This short shaft carries the drive for a robot's last axis from a belt pulley, through a hollow pivot, to a small bevel gear.

All positions are along the shaft from the wrist centre. The gear has a 20.04 mm bore and a 6 mm keyway, and sits from 16 to 35 mm. Its 30 mm hub runs in its gearbox, which carries that end of the shaft; the gearbox's bore, 30.2 mm wide, goes on to 38 mm. A 6004 ball bearing (20 x 42 x 12) sits from 100 to 112. The pulley has a 20.03 mm bore, also with a 6 mm keyway, from 122 to 145; its own M5 set screw keeps it there. Between gear and bearing the shaft passes the end of the gearbox's bore and then a 36 mm bore. Its ends may lie anywhere from 10 to 150.

Torque is 14 N m steady and 28 N m at peak, reversing, at up to 3,000 rpm. The belt pulls sideways with about 800 N at peak. The space is dry and closed. Six a year.

Gear, bearing and pulley all want 20 mm, so the shaft is 20.01 mm at both ends, which gives the bearing a light press. Between them, from 35 to 100 mm, it is 24 mm. That collar gives the gear a shoulder on one side and the bearing a shoulder on the other, and clears the gearbox's bore by 3.1 mm and the 36 mm bore by 6 mm all round.

It is turned from 42CrMo4 and runs from 15 to 143 mm. Two keyseats, 6 wide, 16 long and 3.5 deep, lie in line so that both are milled in one clamping. At 28 N m a key sees 2.8 kN on 10 x 2.5 mm of flank, 112 MPa. The torque reverses, so the shaft is hardened to 45 HRC to keep the keyseats from bruising; the two seats are ground afterwards.

The belt's 800 N acts 27.5 mm from the bearing's middle: 22 N m, or 28 MPa in a 20 mm round.

The model, in OpenSCAD:

```openscad
// Cross shaft.

$fn = 96;

LEAD_IN = 0.6;
PULLEY_Z = 122;
KEY_W = 6;
KEY_L = 16;
CROSS_KEYS = [25, PULLEY_Z + 10];
CROSS_SEAT = 20.01;  // k5, for 6004 bearings
BODY_D = 24;
BODY_L = 65;
SEAT_L = [20, 43];  // below and above the body
SHAFT_Z = 15;
KEY_FLOOR = 6.5;  // from the shaft's axis

// A round bar with a lead-in on both ends.
module bar(d, l) {
    r = d / 2;
    rotate_extrude()
        polygon([
            [0, 0], [r - LEAD_IN, 0], [r, LEAD_IN],
            [r, l - LEAD_IN], [r - LEAD_IN, l], [0, l]
        ]);
}

// A round-ended keyway along Z, cut from its floor outwards along X.
module keyway() {
    hull()
        for (z = [-1, 1] * (KEY_L - KEY_W) / 2)
            translate([KEY_FLOOR, 0, z])
                rotate([0, 90, 0])
                    cylinder(d = KEY_W, h = KEY_W);
}

difference() {
    translate([0, 0, SHAFT_Z]) {
        bar(CROSS_SEAT, SEAT_L[0] + BODY_L + SEAT_L[1]);
        translate([0, 0, SEAT_L[0]])
            bar(BODY_D, BODY_L);
    }
    for (z = CROSS_KEYS)
        translate([0, 0, z])
            keyway();
}
```
